- Guides a round belt that carries silicon wafers. On one shaft it holds a 3 mm rubber ring instead, which carries the wafer itself.
- Datum: outer face of the shaft bearing's inner ring, measured outward along the shaft.
- Shaft: 5 mm, ends at 9.5. From 3.5 to its end it has a flat, 2 mm from the axis.
- Bearing: inner ring 6.9 across. The flange around it, 12.5 across, stands still.
- Belt: 3 mm cord, centred 3.5 out, on a pitch diameter of 14. Wafers touch only the cord.
- Torque up to 0.07 N m, 100 rpm.
- Must come off the shaft for bearing changes.
- Quantity: 480 a year.

A wafer rides on top of the cord, 8.5 mm from the axis. The rim beside the groove is 15.5 mm across, 7.75 mm from the axis, so it stays 0.75 mm below the wafer and still holds the cord from both sides.

The groove's floor is 11 mm across, which puts the 3 mm cord on its 14 mm pitch diameter. Its radius has 0.1 mm of play on the cord.

Toward the bearing a boss 6.8 mm across and 1.1 mm long bears on the inner ring only and keeps the rim off the standing flange. On the outside an 11 mm hub, 3.6 mm long, takes an M2 set screw at 7.7 mm, over the shaft's flat. The hub ends flush with the shaft.

All of it is round about one axis, so it is turned from 6061 bar, and only the set screw's hole is drilled across.

CAD program (CadQuery, mm):

```python
"""Belt pulley."""

import cadquery as cq

LEAD_IN = 0.4  # chamfer at the hub's end; at the bore's mouth 0.1 less is left of it
COLUMN_W = 51
SHAFT_D = 5
BEARING_FLANGE = (12.5, 1)
CORD, BELT_X = 3, 30
CORD_PLAY, RIM_SIDE = 0.1, 0.9  # on a groove's radius; the rim beside the cord
PULLEY_PITCH_D, PULLEY_HUB_D, PULLEY_HUB_L, PULLEY_BOSS_D = 14, 11, 3.6, 6.8
PULLEY_X = COLUMN_W / 2 + BEARING_FLANGE[1]  # where a pulley's boss meets its bearing
PULLEY_MID, PULLEY_MOUTH = BELT_X - PULLEY_X, SHAFT_D - 0.2  # the bore's lead-in is small, to leave the boss a face
PULLEY_BOSS_L = PULLEY_MID - CORD / 2 - RIM_SIDE
PULLEY_HUB = PULLEY_MID + CORD / 2 + RIM_SIDE
PULLEY_SCREW = PULLEY_HUB + PULLEY_HUB_L / 2


def pulley():
    """Along z from the boss to the hub; a boss or nose bears on a bearing's inner ring."""
    wheel = (
        cq.Workplane("XY")
        .circle(PULLEY_BOSS_D / 2)
        .extrude(PULLEY_BOSS_L)
        .faces(">Z")
        .workplane()
        .circle((PULLEY_PITCH_D + CORD / 2) / 2)
        .extrude(PULLEY_HUB - PULLEY_BOSS_L)
        .faces(">Z")
        .workplane()
        .circle(PULLEY_HUB_D / 2)
        .extrude(PULLEY_HUB_L)
        .faces(">Z")
        .edges()
        .chamfer(LEAD_IN)
        .faces(">Z")
        .workplane()
        .hole(SHAFT_D)
        .faces("<Z")
        .edges(cq.selectors.RadiusNthSelector(0))
        .chamfer(LEAD_IN - (SHAFT_D - PULLEY_MOUTH) / 2)
    )
    floor, r = PULLEY_PITCH_D - CORD, CORD / 2 + CORD_PLAY
    groove = (
        cq.Workplane("XZ")
        .moveTo(floor / 2 + 2 * r, PULLEY_MID)
        .slot2D(4 * r, 2 * r)
        .revolve(360, (0, 0, 0), (0, 1, 0))
    )
    screw = cq.Workplane("YZ", origin=(0, 0, PULLEY_SCREW)).circle(1).extrude(PULLEY_HUB_D)
    return wheel.cut(groove).cut(screw)


result = pulley()
```
